A tool magazine hangs under a router's gantry from this one fixed plate; 300 are needed a year. From the middle of its front edge at the underside (x across, y back), the gantry's M8 bolts pass at x ±209, y 34 and 91, and need 10 mm of fore-and-aft adjustment each way against a flat gantry face; two spacers below, centred at x ±162, y 62.5, each take four M8 screws from above on 32 x 85 mm. Two cylinder mounts, 45 mm wide and centred at x ±90, bear on upright faces at y 83 up to 16 mm above the underside, each with two M8 screws 28 mm apart and 9 mm up, driven from behind; the slide's stop can push one mount back with 829 N, 59 mm below the underside, while its cylinder pulls forward with 415 N, 26 mm below.

The plate has to join three sets of screws without anything standing above its top face. I mill it from 6061-T6 and anodise it.

It is 450 x 125 x 18 mm. The thickness comes from the mount screws: an M8 thread at mid-height leaves 5 mm of metal above and below. The loads tip the mount about its top edge, so each screw sees (829 x 75 − 415 x 42) / 7 / 2 = about 3,200 N. The threads are 20 mm deep.

The mounts sit in notches open to the rear, so the key comes straight in. At 62 mm wide they leave 8.5 mm on each side, and their 4.5 mm corners suit a cutter. A third, equal notch in the middle stays empty.

Slots 9 x 30 mm give the gantry bolts 11 mm each way. The spacer screws lie in counterbores 10 mm deep, which sink their 8 mm heads below the gantry face.

The part in FreeCAD (millimetres):

```python
"""Top plate."""

from math import radians, tan
import FreeCAD as App
import Part
from FreeCAD import Vector

CLEAR = {5: 5.5, 6: 6.6, 8: 9}  # clearance holes
CBORE = {5: 10, 8: 14}
TAPS = {5: (4.2, 0.8), 6: (5, 1), 8: (6.8, 1.25), 10: (8.8, 1.25)}  # core drill, pitch
DRILL_POINT, TAP_ROOM = 140, 2.5
SIDES = (-1, 1)
BACKWARD = App.Rotation(Vector(1, 0, 0), -90)
RAIL_X = 162
TOP_W, TOP_L, TOP_T = 450, 125, 18
NOTCH_W, NOTCH_L = 62, 42
NOTCH_R = 4.5  # the cutter's corner
SLOT_X, SLOT_PITCH, SLOT_L, SLOT_W = 209, 57, 30, 9  # for the gantry's M8 bolts
TOP_HOLES, TOP_CBORE_DEPTH = (32, 85), 10
CYL_X = 90
MOUNT_SCREW_X = 14
MOUNT_THREAD = 20
NOTCH_Y = TOP_L - NOTCH_L
STATIONS = (-CYL_X, 0, CYL_X)  # the middle notch stays empty


def row(count, pitch):
    """Evenly spaced places, centred on zero."""
    return [(i - (count - 1) / 2) * pitch for i in range(count)]


def four(across, along, x=0, y=0):
    """The corners of a rectangle about (x, y)."""
    return [(x + dx, y + dy) for dx in row(2, across) for dy in row(2, along)]


TOP_SCREWS = [p for s in SIDES for p in four(*TOP_HOLES, s * RAIL_X, TOP_L / 2)]
SLOTS = four(2 * SLOT_X, SLOT_PITCH, 0, TOP_L / 2)
MOUNT_SCREW_XS = [s * CYL_X + t * MOUNT_SCREW_X for s in SIDES for t in SIDES]


def blind_thread(d, depth):
    """A tapped hole down from z = 0, with its core hole and the drill's point."""
    core, end = TAPS[d][0] / 2, depth + TAP_ROOM
    down = Vector(0, 0, -1)
    hole = Part.makeCylinder(d / 2, depth, Vector(0, 0, 0), down)
    drill = Part.makeCylinder(core, TAP_ROOM, Vector(0, 0, -depth), down)
    point = Part.makeCone(core, 0, core / tan(radians(DRILL_POINT / 2)), Vector(0, 0, -end), down)
    return hole.multiFuse([drill, point]).removeSplitter()


def notch(x):
    """A notch in the back edge, with rounded corners."""
    box = Part.makeBox(NOTCH_W, 2 * NOTCH_L, TOP_T, Vector(x - NOTCH_W / 2, NOTCH_Y, 0))
    upright = [e for e in box.Edges if e.BoundBox.ZLength > TOP_T / 2]
    return box.makeFillet(NOTCH_R, upright)


def slot(x, y):
    """A slot along y, centred on (x, y)."""
    r, h = SLOT_W / 2, (SLOT_L - SLOT_W) / 2
    a, b = Vector(x + r, y - h, 0), Vector(x + r, y + h, 0)
    c, d = Vector(x - r, y + h, 0), Vector(x - r, y - h, 0)
    outline = Part.Wire([
        Part.LineSegment(a, b).toShape(),
        Part.Arc(b, Vector(x, y + h + r, 0), c).toShape(),
        Part.LineSegment(c, d).toShape(),
        Part.Arc(d, Vector(x, y - h - r, 0), a).toShape(),
    ])
    return Part.Face(outline).extrude(Vector(0, 0, TOP_T))


thread = blind_thread(8, MOUNT_THREAD)
plate = Part.makeBox(TOP_W, TOP_L, TOP_T, Vector(-TOP_W / 2, 0, 0))
plate = plate.cut([notch(x) for x in STATIONS])
plate = plate.cut([slot(x, y) for x, y in SLOTS])
plate = plate.cut([Part.makeCylinder(CLEAR[8] / 2, TOP_T, Vector(x, y, 0)) for x, y in TOP_SCREWS])
plate = plate.cut([Part.makeCylinder(CBORE[8] / 2, TOP_CBORE_DEPTH, Vector(x, y, TOP_T - TOP_CBORE_DEPTH))
                   for x, y in TOP_SCREWS])
plate = plate.cut([thread.transformed(App.Placement(Vector(x, NOTCH_Y, TOP_T / 2), BACKWARD).toMatrix())
                   for x in MOUNT_SCREW_XS])  # for the mounts

result = plate.removeSplitter()
Part.show(result)
```
